The index finger of a robotic hand bends at its knuckle and also swings sideways. This link joins the two axes.

Datum: the knuckle axis, along y; x toward the fingertip, z toward the palm side.

- Knuckle pin 2.005 mm, held in the finger's fork, which is 5.65 mm wide.
- Swing axis upright, 5.8 mm behind the knuckle, on a 4 mm pin with a pressed bush 5.5 mm outside and 4 mm long.
- The bracket's jaw is open from z = -5.3 to -1.1; its floor is 4.1 mm behind the swing axis.
- Swing stops at 4 degrees inward (fingertip toward +y, where the middle finger lies) and 26 outward, against that floor.
- The straight finger stops here with two square heels, 2.8 to 5 mm each side of the middle, at x = -2.78 and down to z = -5.
- Load: up to 340 N from the finger's drives, pushing back through the knuckle pin.
- 300 a year.

Everything has to fit in a jaw 4.2 mm high, so the body is 4 mm high and the bush fills its full height. Behind the 5.5 mm seat the jaw's floor leaves room for only about 1.1 mm of wall. With stops that strike the same piece, that calls for steel; I mill it from stainless 303.

The knuckle eye rises from the front, 5.6 mm wide, with 0.025 mm of play on each side in the fork. At 340 N its bearing pressure is 340 / (2 x 5.6) = 30 MPa. The eye is reamed to 2.015 mm for 0.01 mm on the pin.

Two flats on the back of the hub, turned by 4 and 26 degrees, land on the jaw's floor and end the swing. Behind the eye the body widens to 9.4 mm. This gives two square shoulders at x = -2.8, on which the straight finger's heels come to rest.

The model, in CadQuery:

```python
"""Index yoke. Two heels on its hub meet the back of the bracket's jaw at the ends of the swing; its square shoulders are the knuckle's stop"""

import math
import cadquery as cq

PIN_RUN = 2.015
SWING_BUSH = (4, 5.5, 4)
EAR_R = 2
SWING_BACK, SWING_RANGE = 5.8, (-4, 26)  # the index swings this far behind its knuckle
JAW_DEPTH = 4.1
YOKE_W = 5.6
YOKE_R = 3.9
YOKE_Z = (-5.2, -1.2)
YOKE_STOP_X = -2.8
YOKE_STOP_W = 9.4


def swung(spot, angle):
    """Where spot lies, once it is turned by angle."""
    (x, y), a = spot, math.radians(angle)
    return x * math.cos(a) - y * math.sin(a), x * math.sin(a) + y * math.cos(a)


(inward, outward), half, heel = SWING_RANGE, YOKE_W / 2, 0.02 - JAW_DEPTH
flank = [(11, half), (SWING_BACK + YOKE_STOP_X, half), (SWING_BACK + YOKE_STOP_X, YOKE_STOP_W / 2), (-0.8, YOKE_STOP_W / 2)]
hub_points = [
    *flank,
    (-2.6, YOKE_R),
    swung((heel, 2.2), inward),
    swung((heel, 1.2), inward),
    swung((-YOKE_R - 0.05, 0), inward),
    swung((-YOKE_R - 0.05, 0), outward),
    swung((heel, -1.2), outward),
    swung((heel, -2.3), outward),
    *[(x, -y) for x, y in flank[::-1]],
]

# Plan of the hub and its shoulders
hub = (
    cq.Workplane("XY", origin=(-SWING_BACK, 0, 0))
    .polyline(hub_points)
    .close()
    .extrude(10, both=True)
    .edges(cq.selectors.NearestToPointSelector((-SWING_BACK - 2.6, YOKE_R, 0)))
    .fillet(2)
    .edges("|Z").edges(">Y or <Y").edges("<X")
    .fillet(2)
    .edges("|Z").edges(">Y or <Y").edges(">X")
    .fillet(0.3)
)

# Side view, with the ear around the knuckle pin
side = (
    cq.Workplane("XZ")
    .polyline([
        (-12, YOKE_Z[0]),
        (-2, YOKE_Z[0]),
        (EAR_R, -1),
        (EAR_R, EAR_R),
        (-EAR_R, EAR_R),
        (-EAR_R, YOKE_Z[1]),
        (-12, YOKE_Z[1]),
    ])
    .close()
    .extrude(5, both=True)
    .edges(cq.selectors.NearestToPointSelector((-2, 0, YOKE_Z[0])))
    .fillet(3)
    .edges("|Y").edges(">X or >Z")
    .fillet(1.95)
)

swing_bore = cq.Workplane("XY", origin=(-SWING_BACK, 0, 0)).circle(SWING_BUSH[1] / 2).extrude(10, both=True)
pin_hole = cq.Workplane("XZ").circle(PIN_RUN / 2).extrude(20, both=True)

result = side.intersect(hub).cut(swing_bore).cut(pin_hole)
```
